A 400 A breaker lies across the middle of an indoor panelboard, and its load end needs a support that reaches in from the rail at the side. We build 2,000 of these supports a year.

Datum: the top outer edge of the rail, level with a single M5 thread that lies 11.8 mm inward in the rail's top face. The outer face is flat from 5 to 22 mm below the edge.

The breaker sits 65 mm above the rail's top, on two M5 screws that lie 149.5 mm inward and 23 mm to each side, driven from the front. A steel leg, 45 mm wide, rises from a lower shelf of the rail, where one M5 screw holds it, 42.5 mm inward. Its flange carries the support from 81 to 134 mm inward, and its height will be cut to suit your sheet.

The breaker weighs 80 N. Its weight acts along the rail, because the panel hangs on a wall.

The breaker's fixings lie 138 mm inward of the only screw in the rail's top, so its weight tries to turn the bracket flat on the rail: 80 x 138 = 11 N m. Two ears run down outside the rail's face. One of them, bearing about 34 mm to the side of that screw, would need some 320 N to hold this alone, and it can't. It is 7.5 mm wide, with a section modulus of 7.8 mm3, and bears at least 11 mm below its root: 320 x 11 / 7.8 = 450 MPa, where this steel yields at about 250. The leg's screw must hold the bracket. It lies 30.7 mm inward of the rail's screw and takes 11 N m / 30.7 mm = 360 N, which is little for an M5. So the breaker may hang on the bracket only when both screws are tight.

The piece is 2.5 mm galvanised steel, 68 mm wide. A foot lies on the rail, an upright rises from it, and a shelf runs 193.5 mm inward. Two thousand a year don't pay for a die; it is laser-cut and folded.

Press-in M5 nuts behind the shelf take the breaker's screws, so nobody has to hold a nut. The leg is spot-welded underneath at two places, 22 mm apart and 93.5 mm inward, within its flange.

The part in build123d (millimetres):

```python
"""Single bracket."""

from itertools import pairwise
from build123d import *

CLEARANCE = {4: 4.5, 5: 5.5, 6: 6.6, 8: 9, 10: 10.5}  # ISO 273 holes, by screw
FIXING_THREAD = 5
CLINCH_HOLE = {5: 6.4, 6: 8.7}  # for clinch nuts, by thread; they lie behind the sheet
WELD_DENT = 0.2
BEND_R = 2
FRAME_T = 2.5
RAIL_OUT = 224.5
TAB_Z = 125
TAB_X = 212.7
BRACKET_T = FRAME_T
BRACKET_LOW = 100
BRACKET_FOOT_W, BRACKET_FOOT_L = 48, 20
HEAVY_PITCH = 46
SINGLE_Z, SINGLE_W, SINGLE_TIP, SINGLE_HOLE_X, SINGLE_THREAD = 190, 68, 31, 75, 5
LEG_WELD_X, LEG_WELD_PITCH, LEG_WELD_D = 131, 22, 14


def spaced(count, pitch):
    """Evenly spaced places about 0."""
    return [pitch * (i - (count - 1) / 2) for i in range(count)]


FRAME_RELIEF = BEND_R + 1.6 * FRAME_T


def fold(plane, line, t, r=BEND_R):
    """Section of a folded sheet: line is its middle, t its thickness, r the inside radius."""
    points = [Vector(p) for p in line]
    ways = [(b - a).normalized() for a, b in pairwise(points)]
    normals = [Vector(-w.Y, w.X) for w in ways]
    mitres = [normals[0], *((m + n) / (1 + m.dot(n)) for m, n in pairwise(normals)), normals[-1]]
    turns = [a.cross(b).Z for a, b in pairwise(ways)]
    faces = {side: [p + m * (side * t / 2) for p, m in zip(points, mitres)] for side in (1, -1)}
    with BuildSketch(plane) as section:
        with BuildLine():
            Polyline(*faces[-1], *reversed(faces[1]), close=True)
        make_face()
        for side, knees in faces.items():
            for knee, turn in zip(knees[1:], turns):
                fillet(section.vertices().sort_by_distance(knee)[0], r if side * turn > 0 else r + t)
    return section.sketch


def spots(plane, places, d):
    """Circles of diameter d at places on plane."""
    with BuildSketch(plane) as circles:
        with Locations(*places):
            Circle(d / 2)
    return circles.sketch


def patch(plane, u, v):
    """The rectangle from u[0] to u[1] and v[0] to v[1] on plane."""
    with BuildSketch(plane) as area:
        with Locations((sum(u) / 2, sum(v) / 2)):
            Rectangle(abs(u[1] - u[0]), abs(v[1] - v[0]))
    return area.sketch


def rail_bracket(top, tip, width):
    """A shelf for a breaker: its foot lies on the rail's top, its ears outside the rail. Origin: the rail's top outer edge."""
    t, high, gap = BRACKET_T / 2, top - TAB_Z, BRACKET_FOOT_W / 2 + BRACKET_T
    with BuildPart() as bracket:
        extrude(fold(Plane.XZ, [(t, BRACKET_LOW - TAB_Z), (t, high - t), (tip - RAIL_OUT, high - t)], BRACKET_T), width / 2, both=True)
        extrude(patch(Plane.YZ, (-gap, gap), (BRACKET_LOW - TAB_Z, FRAME_RELIEF)), BRACKET_T, mode=Mode.SUBTRACT)
        extrude(fold(Plane.XZ, [(t, high / 2), (t, t), (-BRACKET_FOOT_L, t)], BRACKET_T), BRACKET_FOOT_W / 2, both=True)
    return bracket.part


deck = Plane(origin=(-RAIL_OUT, 0, SINGLE_Z - TAB_Z))
with BuildPart() as bracket:
    add(rail_bracket(SINGLE_Z, SINGLE_TIP, SINGLE_W))
    extrude(spots(deck, [(SINGLE_HOLE_X, s * HEAVY_PITCH / 2) for s in (-1, 1)], CLINCH_HOLE[SINGLE_THREAD]), -BRACKET_T, mode=Mode.SUBTRACT)
    extrude(spots(Plane.XY, [(TAB_X - RAIL_OUT, 0)], CLEARANCE[FIXING_THREAD]), BRACKET_T, mode=Mode.SUBTRACT)
    extrude(spots(deck, [(LEG_WELD_X, y) for y in spaced(2, LEG_WELD_PITCH)], LEG_WELD_D), -WELD_DENT, mode=Mode.SUBTRACT)

result = bracket.part
```
